A switchgear cubicle of about 300 kg, 1980 mm high, stands on a steel floor, and at its front and its back a cross piece must tie the two side panels together and hold them to the floor during truck transport, taken as 1 g sideways. The side panels' inner faces are 830 mm apart and have 5.5 mm screw holes 15 mm above the floor, 15 and 40 mm inside the cubicle's end face; the floor has fixed M10 nuts 240 mm either side of the middle, 28 mm outside that face, where a spanner can reach them. A door swings over the front piece with its lower edge 40 mm above the floor, the air can be damp, and 600 identical pieces are needed a year.

The sill has to join screws inside the cubicle to bolts outside it, so it lies half in and half out. I fold it from 2 mm galvanised sheet as a shallow tray, 830 × 110 mm, with its flanges up. The zinc protects it without paint.

- **Width:** 55 mm lies either side of the cubicle's face. A bolt's 22 mm flange then has 14 mm to the outer edge's flange, room for a socket.
- **Flanges:** 25 mm high. They stiffen the strip, take the side screws in 3.8 mm pilot holes, and pass 15 mm under the door.
- **Floor holes:** 13.5 mm for M10. The nuts can't move, so 1.75 mm of play each way takes up errors along the cubicle.
- **Load:** 300 kg at 1 g is 2.9 kN over four bolts, or 740 N each. On 10 × 2 mm of sheet that is 37 MPa. Tipping is still to be tested, but the sum already speaks against the sill alone. With the centre of mass about 1 m up, 1 g lifts one side panel with 2.9 kN × (1000 − 415) / 830 = 2.1 kN, or 1.04 kN at each sill. That pulls 175 mm outside the bolt: 182 N m on a section modulus of about 700 mm³ is 260 MPa, and soft galvanised sheet yields at about 200. The offset between screws and bolts twists the sill as well. So the cubicle's top must be braced sideways, both ways, for transport; the brace takes 2.9 kN × 1000 / 1980 = 1.5 kN. I ask it of the designer of the frame, whose top rails run past both sides of the cubicle, 43 mm above it: four steel flats, 150 × 110 × 4 mm, two on either side, each held by two M6 screws to a rail's inner face once the cubicle stands. They hang 55 mm below the rails, so 12 mm past the side panels' top edges, and are shimmed out to these edges in the 5 mm gap. Two flats share the push, and 750 N on an arm of 50 mm bends each to 94 MPa. Without this brace the cubicle must not travel on these sills. The model below shows the sill alone.

CAD program (CadQuery, mm):

```python
"""Cubicle sill, drawn upside down: its underside lies on z = 0 and its flanges point to -z.

y = 0 is the cubicle's end face, and +y points out of the cubicle.
"""

import cadquery as cq


def span(size, middle=0):
    return middle - size / 2, middle + size / 2


BEND_R, CORNER_GAP = 4, 0.3  # of folded panels
CLEAR = {4: 4.5, 5: 5.5, 6: 6.6, 8: 9, 10: 11, 12: 13.5, 16: 17.5}
SCREW_PILOT = 3.8
SHEET = 2  # thickness
SILL_W = 110
TOE = 28
NUT_HOLES = span(480)  # the floor's fixed nuts, from the middle
CUBICLE_W = 830
PANEL_FLANGE = 25


def channel(size, other, depth, t):
    """A folded strip with flanges at both ends of x, widened below the corner reliefs."""
    length = other - 2 * (t + BEND_R)
    base = cq.Workplane("XY").workplane(offset=-depth)
    outer = (
        base.box(size, length, depth, centered=(True, True, False))
        .edges("|Y and >Z")
        .fillet(BEND_R + t)
    )
    inner = (
        base.box(size - 2 * t, length, depth - t, centered=(True, True, False))
        .edges("|Y and >Z")
        .fillet(BEND_R)
    )
    flanges = base.rarray(size - t, 1, 2, 1).box(
        t, other - 2 * (t + CORNER_GAP), depth - t - BEND_R - 1, centered=(True, True, False)
    )
    return outer.cut(inner).union(flanges)


def tray(w, h, depth, t):
    """A panel with its face on z = 0 and four flanges toward -z, which close at the corners behind a relief."""
    return channel(w, h, depth, t).union(
        channel(h, w, depth, t).rotate((0, 0, 0), (0, 0, 1), 90)
    )


SCREWS = (-15, -40)  # along each end flange
SCREW_LINE = -15  # behind a panel's face

screw_holes = (
    cq.Workplane("YZ")
    .pushPoints([(y, SCREW_LINE) for y in SCREWS])
    .circle(SCREW_PILOT / 2)
    .extrude(CUBICLE_W, both=True)
)
foot_holes = (
    cq.Workplane("XY")
    .pushPoints([(x, TOE) for x in NUT_HOLES])
    .circle(CLEAR[12] / 2)
    .extrude(PANEL_FLANGE, both=True)
)

sill = tray(CUBICLE_W, SILL_W, PANEL_FLANGE, SHEET).cut(screw_holes).cut(foot_holes)

result = sill
```
